Loose, thin-walled wires leave both ends of a steel tube in a robot joint. They twist back and forth by a full turn, and the tube's edge would wear through their insulation.

- The tube has a 14 mm bore and is 17 mm outside at both ends.
- At one end a circuit board begins 0.5 mm beyond the tube. The wires and whatever covers the edge pass through its 20 mm hole, which turns against the tube.
- Keep at least 11 mm clear for the wires.
- The edge cover must stay in place without glue, and come out by hand for service.
- Some grease may reach it; -10 to 50 °C.
- Six in each robot, 9,000 a year.

Soft rubber spares the insulation and can hold itself in the bore by its own squeeze. NBR also bears grease. At 9,000 a year a compression mould with many cavities suits so small a ring.

A sleeve 4 mm long goes into the tube. It is 14.4 mm across, so it is squeezed by 0.2 mm a side and needs no glue. Its end has a small chamfer to start it.

A lip 1.2 mm thick and 18 mm across covers the whole end of the tube and stops the ring at its depth. In the board's 20 mm hole that leaves 1 mm all round, so the lip does not rub there.

The bore is 12 mm as moulded, in a wall of 1.2 mm, and about 11.5 mm once the sleeve is squeezed into the tube, which still leaves the wires more than they need. Its outer edge is rounded to 1 mm, so the wires bend over a curve as they twist.

The part in build123d (millimetres):

```python
"""Large cable guard."""

from dataclasses import dataclass
from build123d import *

EDGE = 0.3
SEAM_GAP = 0.5
SLIDE_RING_WALL = 1.6
SEAM_CORD = 1
SEAL_GROOVE_WIDTH = 1.5
FLOOR_WIDTH = 6.5  # the ledge on which an output flange seats
PLATE_PILOT = 2
RUNNING_GAP = 0.75  # on both sides of the motor encoder's ring; the lengths that set it take 0.45 at most
SET_GAP = 0.5  # under the output encoder's ring, which is set on a feeler gauge
ENCODER_HEIGHT = 6
CARRIER_FLANGE = 1.5
CARRIER_RIM = 3.5
BOARD = 1.6
MOSFET_HEIGHT = 1
GAP_PAD_SQUEEZED = 2
GUARD_WALL, GUARD_LIP, GUARD_LENGTH, GUARD_GRIP = 1, 1.2, 4, 0.2
GROMMET_WALL = 0.9


@dataclass(frozen=True)
class Size:
    """A joint module. Its z is the joint's axis, with the cap up; the side branch leaves the origin along +x."""

    name: str
    r: float
    front: float  # origin to the turning seam
    top: float  # origin to the cap's face
    rim: float  # origin to the slanted rim, on the axis
    cap_edge: float
    cap_facet: float  # where the cap's face falls away from the branch; 0 for none
    pillar_r: float
    pillar_count: int
    wall: float
    neck: float  # depth of the sleeve that takes the output flange
    sleeve_r: float
    sunk: float  # the circular spline's face, below the sleeve's end
    seal: float  # width of the joint seal, and height of the collar on which it runs
    seam_screw: tuple  # thread, length, count
    gear: int  # catalogue size
    gear_r: float
    gear_length: float
    spline_r: float
    spline_length: float
    cup_r: float
    gear_screw: tuple  # thread, length, count, radius
    spline_screw: tuple
    plate_screw: tuple
    brake_screw: tuple
    bearing_plate: float
    brake_plate: float
    stator_r: float
    rotor_r: float
    stack: float
    end_turns: float
    bearing: tuple  # bore, outside, width, outside of the inner ring
    rotor_bore: float
    shaft_bore: float
    drive_seat: float  # under the wave generator and the brake's hub
    tip_seal: tuple  # shaft, outside, width
    plate_seal: tuple
    tube: tuple  # outside, bore
    tube_bearing: tuple
    brake_r: float
    brake_length: float
    encoder_r: float
    heat_boss: tuple  # length and width, under the row of MOSFETs
    pillars: tuple  # under the board, under the cap, under the tie bridge
    grommet: float  # its bore
    way: float  # width of the cable way on the branch's side

    room_r = property(lambda s: s.r - s.wall)
    neck_r = property(lambda s: s.r - SLIDE_RING_WALL)
    collar_r = property(lambda s: min(s.sleeve_r - 1, s.gear_r - 3))
    o_ring_bore = property(lambda s: 2 * (s.sleeve_r - SEAM_CORD))
    dowel_r = property(lambda s: s.sleeve_r - FLOOR_WIDTH / 2)
    pilot_r = property(lambda s: s.stator_r - 1)
    board_r = property(lambda s: s.room_r - 0.6)
    lead_r = property(lambda s: s.stator_r - 3)
    way_x = property(lambda s: s.stator_r - 6)
    notch_x = property(lambda s: s.stator_r - 2)
    carrier_r = property(lambda s: s.pillar_r - 4)
    heat_y = property(lambda s: s.encoder_r + 1 + s.heat_boss[1] / 2)
    bridge_x = property(lambda s: s.encoder_r + 4)
    seam_screw_z = property(lambda s: s.seam_screw[0] + 1)
    grommet_r = property(lambda s: s.grommet / 2 + GROMMET_WALL)
    head_angle = property(lambda s: 360 / s.pillar_count)
    z_sleeve = property(lambda s: -s.front - SEAM_GAP)
    z_flange = property(lambda s: s.z_sleeve - s.neck)
    z_spline = property(lambda s: s.z_sleeve - s.sunk)
    z_groove = property(lambda s: s.seal - s.front - SEAL_GROOVE_WIDTH)
    z_gear = property(lambda s: s.z_spline + s.spline_length)
    z_hat = property(lambda s: s.z_gear + s.gear_length)
    z_shoulder = property(lambda s: s.z_hat + s.bearing_plate)
    z_stack = property(lambda s: s.z_shoulder + 1 + s.end_turns)
    z_rear_bearing = property(lambda s: s.z_stack + s.stack + s.end_turns + 1)
    z_deck = property(lambda s: s.z_rear_bearing + PLATE_PILOT)
    z_brake = property(lambda s: s.z_deck + s.brake_plate)
    z_rim = property(lambda s: s.z_brake + CARRIER_RIM)
    z_encoders = property(lambda s: s.z_brake + s.brake_length + RUNNING_GAP + ENCODER_HEIGHT)
    z_tube_bearing = property(lambda s: s.z_encoders + RUNNING_GAP)
    z_carrier = property(lambda s: s.z_tube_bearing + s.tube_bearing[2])
    z_tube_end = property(lambda s: s.z_carrier + SET_GAP + ENCODER_HEIGHT + 0.5)
    z_board = property(lambda s: s.z_rim + CARRIER_FLANGE + s.pillars[0])
    z_pad = property(lambda s: s.z_board - MOSFET_HEIGHT - GAP_PAD_SQUEEZED)
    z_bridge = property(lambda s: s.z_carrier + s.pillars[2])
    z_boss = property(lambda s: s.z_board + BOARD + s.pillars[1])


LARGE = Size("Large", r=58, front=63, top=93, rim=48.5, cap_edge=7, cap_facet=30, pillar_r=48, pillar_count=4,
             wall=4, neck=13, sleeve_r=52, sunk=2, seal=4.5, seam_screw=(4, 10, 16),
             gear=25, gear_r=55, gear_length=22, spline_r=42.5, spline_length=12, cup_r=31,
             gear_screw=(4, 35, 12, 51), spline_screw=(4, 25, 16, 38.5), plate_screw=(3, 16, 4, 48), brake_screw=(3, 20, 3, 32),
             bearing_plate=5, brake_plate=7.5, stator_r=42.5, rotor_r=26, stack=23, end_turns=6,
             bearing=(25, 37, 7, 28.8), rotor_bore=28, shaft_bore=19, drive_seat=24, tip_seal=(22, 28, 4), plate_seal=(25, 32, 4), tube=(18, 14),
             tube_bearing=(17, 23, 4, 19.2), brake_r=36, brake_length=16, encoder_r=17, heat_boss=(42, 8), pillars=(30, 28, 25), grommet=4.2, way=20)


def section(*corners):
    """The half section of a round piece, from corners (r, z) or (r, z, chamfer)."""
    points = []
    for before, corner, after in zip(corners[-1:] + corners[:-1], corners, corners[1:] + corners[:1]):
        here = Vector(corner[:2])
        points += [here + (Vector(other[:2]) - here).normalized() * corner[2] for other in (before, after)] if len(corner) == 3 else [here]
    with BuildSketch(Plane.XZ, mode=Mode.PRIVATE) as sketch:
        Polygon(*points, align=None)
    return sketch.sketch


size = LARGE

bore, seat = size.tube[1] / 2 - GUARD_WALL, size.tube[1] / 2 + GUARD_GRIP
with BuildPart() as guard:
    revolve(section((bore, -GUARD_LENGTH), (seat, -GUARD_LENGTH, EDGE), (seat, 0), (size.tube[0] / 2, 0), (size.tube[0] / 2, GUARD_LIP),
                    (bore, GUARD_LIP)), Axis.Z)
    fillet(guard.edges().group_by(Axis.Z)[-1].sort_by(SortBy.RADIUS)[0], GUARD_WALL)

result = guard.part
```
